A compression spring that snaps a switch over centre must be kept straight between two pivots. At one end is a 6 mm pin on the rocker, whose rounded end reaches 8.5 mm round that pin at the spring's own level. At the other is a fixed post with a neck 5 mm across and 2.5 mm high. From the pin, the neck is 55 mm away at dead centre and up to 73 mm in the overrun. The spring is 11.3 mm inside and 16.1 mm outside, and must be 35 mm long at dead centre, where it gives 262 N. Its far end sits on a 1.6 mm washer, 10.5 mm in bore, which bears on the post's 12.7 mm body. The sliding faces are greased. Each year 3,000 switches are built with one such guide.

The guide has to carry the spring's near end and let the post slide toward it, and a flat strip does both. It is laser cut from 1.9 mm C45, then hardened and tempered to 42 HRC, because the prongs of its fork are thin. It is blackened.

An eye with a 6.2 mm hole turns on the pin. Shoulders 16 mm wide stop the spring 12 mm from the pin's centre. That is what remains of the 55 mm after 35 mm of spring, the washer and half of the post's body, and it keeps the coils 3.5 mm off the rocker's end.

Beyond the shoulders the strip is 10.1 mm wide, so it passes through both the spring and the 10.5 mm washer.

The fork's slot is 6 mm wide for the 5 mm neck, which leaves prongs of 2 mm. It ends 2.5 mm short of the neck at dead centre. The strip reaches 80 mm from the pin's centre, so the neck stays inside the fork at 73 mm.

The part in CadQuery (millimetres):

```python
"""Guide rod."""

import cadquery as cq

G14 = 1.9
PLAY = 0.2
CRANK, ANCHOR = 55, 110  # the spring's two pivots, from the axle
SPRING_D = 16.1
SPRING_WIRE = 2.4
NECK = 5
SHOULDER = 12
GUIDE_ROD_L = 80
CRANK_PIN_STEPS = [(11.112, 1), (6, G14 + PLAY), (5, 0.75), (6, 1.5)]

rod = (
    cq.Workplane("XY")
    .circle(8)
    .extrude(G14 / 2, both=True)
    .union(cq.Workplane("XY").box(SHOULDER, 16, G14, centered=(False, True, True)))
    .union(
        cq.Workplane("XY").box(
            GUIDE_ROD_L, SPRING_D - 2 * SPRING_WIRE - 1.2, G14, centered=(False, True, True)
        )
    )
)

slot = (
    cq.Workplane("XY")
    .center(GUIDE_ROD_L, 0)
    .slot2D(2 * (GUIDE_ROD_L - (ANCHOR - CRANK - 2)) + NECK + 1, NECK + 1)
    .extrude(G14, both=True)
)
pin_hole = cq.Workplane("XY").circle((CRANK_PIN_STEPS[1][0] + PLAY) / 2).extrude(G14, both=True)

result = rod.cut(slot).cut(pin_hole)
```
